The balls of a slewing ring go in through a radial hole in its inner ring, and this part closes it for good, yet must come out for repair. Radii count from the ring's axis.

The hole is 30 mm wide and runs from the bore, at 215.9, to the outside, at 261.25. Its mouth at the bore is countersunk to 34. A hardened 10 mm dowel, pressed into the ring parallel to its axis, crosses the hole's middle at radius 233.35. The balls, 25 mm, run on radius 262.75 in a pointed-arch groove of 13 mm radius with centres offset 0.34. Near the hole that groove is ground 0.1 deeper, and the balls must feel no step.

The bore is open to rain and the inside is full of grease. Balls cross it slowly, lightly loaded except in gusts, when the row carries up to 640 kN radially. One per drive, 1,200 a year.

The balls have to roll across this plug, so its outer end continues the ring's groove, with the same arch and the same 0.1 dip. I turn it from 42CrMo4 bar and rough-mill that stretch of groove. It is ground to size with the plug pinned in the ring, in one go with the ring's own dip, because a groove finished apart could sit a few hundredths off and leave a step. Plug and ring then stay a pair, marked so that the plug goes back the same way round. It stays soft, which the dip allows for by taking load off the balls there.

The body is 29.96 in the 30 mm hole, close enough to line the groove up and still slide in by hand. It ends at radius 260.5, just short of the ring's outside. The cross hole is reamed to 10.03, so the dowel is tight in the ring but free in the plug, and it stops the plug from turning as well as from moving out.

An O-ring of 2 mm cord sits at radius 223, between the dowel and the weather, squeezed by about 25%. An M6 thread in the bore end takes a puller. A 1 mm chamfer on that end removes the sharp edge.

CAD program (build123d, mm):

```python
"""Filling plug. Along its own Z, which counts from the ring's axis; X is the pin's way."""

from build123d import *

FIXED_BOLT_R = 466.7 / 2  # where the dowel crosses the plug, from the ring's axis
PITCHES = {6: 1, 10: 1.5, 12: 1.75, 20: 2.5}
EDGE = 1
HUB_H = 54.5
RING_W = 66
RACE_R = 525.5 / 2
GEAR_Z = HUB_H + 2
PLATE_Z = GEAR_Z + RING_W
BALL_Z = (HUB_H + PLATE_Z) / 2
ARCH_R, ARCH_OFFSET = 13, 0.34  # pointed arch: four contacts at 45 degrees
PLUG_D, PLUG_FROM, PLUG_TO, PULLER_THREAD = 29.96, 216, 260.5, 7
DIP, DIP_OFFSET = 0.1, 8  # ground off centre, the raceway dips over the soft plug and runs out 40 to each side
PIN_SLIP = 10.03
PLUG_ORING = (27, 2)
PLUG_ORING_R = 223
GLAND = 1.36  # a groove's width, in cords
UP, DOWN = (Align.CENTER, Align.CENTER, Align.MIN), (Align.CENTER, Align.CENTER, Align.MAX)


def drill(d, deep):
    Cylinder(d / 2, deep, align=DOWN, mode=Mode.SUBTRACT)


def tap(d, deep, pitch=None):
    """A blind thread, drilled three pitches deeper."""
    pitch = pitch or PITCHES[d]
    drill(d, deep)
    drill(d - pitch, deep + 3 * pitch)


def groove(corners):
    add(turned(corners), mode=Mode.SUBTRACT)


def gland(bore, cord, z):
    """Corners of an O-ring's groove round a spigot."""
    return [(bore / 2 + out, z + way * GLAND * cord / 2) for out, way in ((0, -1), (cord, -1), (cord, 1), (0, 1))]


def turned(points):
    with BuildPart() as part:
        with BuildSketch(Plane.XZ):
            Polygon(*points, align=None)
        revolve(axis=Axis.Z)
    return part.part


def raceway(way):
    """A pointed arch that opens outward (1) or inward (-1)."""
    with BuildSketch() as arch:
        for side, mode in ((1, Mode.ADD), (-1, Mode.INTERSECT)):
            with Locations((RACE_R + way * ARCH_OFFSET, BALL_Z + side * ARCH_OFFSET)):
                Circle(ARCH_R, mode=mode)
    return arch.sketch


def race_dip():
    """The sweep of the wheel that relieves ring and plug together."""
    with BuildPart() as dip:
        with BuildSketch(Plane.YZ):
            with Locations((DIP_OFFSET - DIP, 0)):
                add(raceway(1))
        revolve(axis=Axis.Z)
    return Pos(-DIP_OFFSET, 0) * dip.part


with BuildPart() as plug:
    with Locations((0, 0, PLUG_FROM)):
        Cylinder(PLUG_D / 2, PLUG_TO - PLUG_FROM, align=UP)
    chamfer(plug.edges().group_by(Axis.Z)[0], EDGE)
    add(Rot(0, -90, 0) * Pos(0, 0, -BALL_Z) * race_dip(), mode=Mode.SUBTRACT)
    groove(gland(*PLUG_ORING, PLUG_ORING_R))
    with Locations(Pos(PLUG_D / 2, 0, FIXED_BOLT_R) * Rot(0, 90, 0)):
        drill(PIN_SLIP, PLUG_D)
    with Locations(Pos(0, 0, PLUG_FROM) * Rot(180, 0, 0)):
        tap(6, PULLER_THREAD)

result = plug.part
```
